- Lines up two halves of a robot's torso shell where they meet at the side, so that no step shows at the seam.
- Both halves are 3 mm ABS. The seam between them is 0.6 mm wide and upright.
- Datum: the seam's middle, on the shells' inside face. From there the inside face leans inward by about 3° toward the front and toward the rear.
- The front half is fitted first, and this part stays on it. The rear half comes on square to the seam, then drops 8 mm along it.
- The rear half comes off for service and must find its place again without being watched.
- Nothing may show outside.
- One piece for the left side and one for the right, 200 a year.
- Load: light hand pressure on the seam.

This is a small hidden guide, so it is printed in PA12 and left unpainted. It is glued inside the front half.

The strip is 30 mm high and 18 mm long. Almost ten millimetres lie on the front half, where the outer face leans with the shell and leaves roughly 0.1 to 0.2 mm for glue. Eight millimetres reach past the seam.

At the rear half's edge, that free end lies about 0.25 mm inside the half's face. It falls back to 0.5 mm at 1 mm from the seam's middle, and slopes away to about 1.1 mm at its tip. The rear half therefore slides on without catching, and its edge can sink in by only about 0.25 mm. The shell's own stiffness must keep it from standing out. The tongue is 3 mm thick at the seam and 1.6 mm at the tip.

The section is the same over the whole height, so the rear half can drop its 8 mm along it. It also makes the piece symmetrical top to bottom: turned over, it serves the other side.

The part in CadQuery (millimetres):

```python
"""Seam tongue. Bonded in the front shell's side, it lines the rear shell up.

x = 0 is the torso's middle, so the seam's middle on the inside face lies at x = 115, y = 0. The front is toward -y, and z runs along the seam from the strip's mid-height.
"""

import cadquery as cq

FORMED = 3
TORSO_TOP = 1078
CHEST = [(744, 0, 0, 116, 115, 0.88), (800, 0, 0, 117.5, 118.5, 0.88), (860, 0, 0, 118, 120, 0.88), (920, 0, 0, 116, 118, 0.86), (985, 0, 0, 106, 108, 0.79),
         (1025, 0, 0, 96, 94, 0.72), (1055, 0, 0, 86, 77, 0.65), (1070, 0, 0, 81, 65, 0.62), (TORSO_TOP, 0, 0, 73, 53, 0.62)]

x = CHEST[2][3] - FORMED - 0.15
tongue = (
    cq.Workplane("XY")
    .polyline([(x - 0.6, -10), (x, 0), (x - 0.4, 1), (x - 1.4, 8), (x - 3, 8), (x - 3, -10)])
    .close()
    .extrude(15, both=True)
)

result = tongue
```
